- Joins the two lens rims of a pair of metal eyeglasses across the nose.
- Datum: the frame's mid-plane and the height of the lens centres.
- Each rim is a spring-steel wire, 1 mm wide from the front and 2 mm deep. Their facing sides are about 19.8 mm apart at 5 mm above the datum height, and lean apart by 8 degrees each toward the top. Their front faces are level with each other at the joints, and each rim is swept back 5 degrees toward the temple.
- Nothing may cover the lens openings inside the rims.
- The nose needs the space below 3 mm above the datum height.
- Load: 5 N fore and aft at one lens centre, 36 mm from the mid-plane, with the other lens held.
- The rims must not be softened away from the joint.
- Worn on the face, with sweat; gold-plated with the frame.
- 20,000 a year.

The load bends the bridge fore and aft, with 5 x 46 = 230 N·mm at the far rim. I use flat 301 spring wire, 1.9 mm high and 2.6 mm deep, so the larger size resists it: about 120 MPa in the full section, with its rounded edges.

The wire is bent to an arch of 24 mm radius, which levels out through 9 mm radii so that both ends meet the rims straight. These gentle bends suit a wire bender. The crown rises about 1.6 mm above the ends.

Each end is milled to a step. A tongue 0.8 mm thick laps over the front of the rim and stops 0.05 mm short of its inner edge, so the lens opening stays clear. The step faces the rim's side across a 0.05 mm seam. Both gaps are taken at the rim's mid-depth: its 5 degree sweep opens them to about 0.14 mm at the front, and at the back makes the step overlap the rim by about 0.02 mm. Each rim must therefore sit that much further out in the welding jig. The lap alone would see at least 1,130 MPa, so the laser weld must fill that seam too. The long edges are rounded to 0.5 mm.

The part in CadQuery (millimetres):

```python
"""Bridge.

The origin is the middle of the wire at the crown, on the frame's mid-plane
and 6.7 mm above the height of the lens centres; y is up and z forward.
"""

import math

import cadquery as cq

BETWEEN_LENSES = 20.4
LOBES = [(3, 2.7), (-3, 2), (-0.2, -3)]
LOBE_R = 23
RIM_W = 1
BRIDGE_H, BRIDGE_EDGE, BRIDGE_RISE = 1.9, 0.5, 6.7
ARCH_R, ARCH_ANGLE, FOOT_R, FOOT_L, SEAT_ANGLE = 24, 18, 9, 1.2, 8
BRIDGE_D, BRIDGE_LAP = 2.6, 0.8
SEAM_GAP = 0.05
SEAT = cq.Plane(
    cq.Location((BETWEEN_LENSES / 2 + LOBE_R, LOBES[1][1] - BRIDGE_RISE, 0))
    * cq.Location((0, 0, 0), (0, 0, 1), -SEAT_ANGLE)
    * cq.Location((RIM_W / 2 - LOBE_R - SEAM_GAP, 0, 0))
)


def bridge_line():
    a = math.radians(ARCH_ANGLE)
    arch_x, arch_y = ARCH_R * math.sin(a), ARCH_R * (math.cos(a) - 1)
    foot_x, foot_y = (ARCH_R + FOOT_R) * math.sin(a), (ARCH_R + FOOT_R) * (math.cos(a) - 1)
    return (
        cq.Workplane("XY")
        .moveTo(-foot_x - FOOT_L, foot_y)
        .lineTo(-foot_x, foot_y)
        .tangentArcPoint((-arch_x, arch_y), relative=False)
        .threePointArc((0, 0), (arch_x, arch_y))
        .tangentArcPoint((foot_x, foot_y), relative=False)
        .lineTo(foot_x + FOOT_L, foot_y)
        .wire()
    )


line = bridge_line()
section = cq.Sketch().rect(BRIDGE_H, BRIDGE_D).vertices().fillet(BRIDGE_EDGE)
bridge = (
    cq.Workplane("YZ", origin=line.val().startPoint().toTuple())
    .placeSketch(section)
    .sweep(line)
)

# Each end laps over the front of a rim, and stops just short of the rim's inner edge.
seat = (
    cq.Workplane(SEAT)
    .box(FOOT_L, 2 * BRIDGE_H, 2 * BRIDGE_D, centered=(False, True, True))
    .union(
        cq.Workplane(SEAT)
        .workplane(offset=-BRIDGE_LAP)
        .box(2 * RIM_W, 2 * BRIDGE_H, BRIDGE_D)
    )
)
bridge = bridge.cut(seat).cut(seat.mirror("YZ"))

result = bridge
```
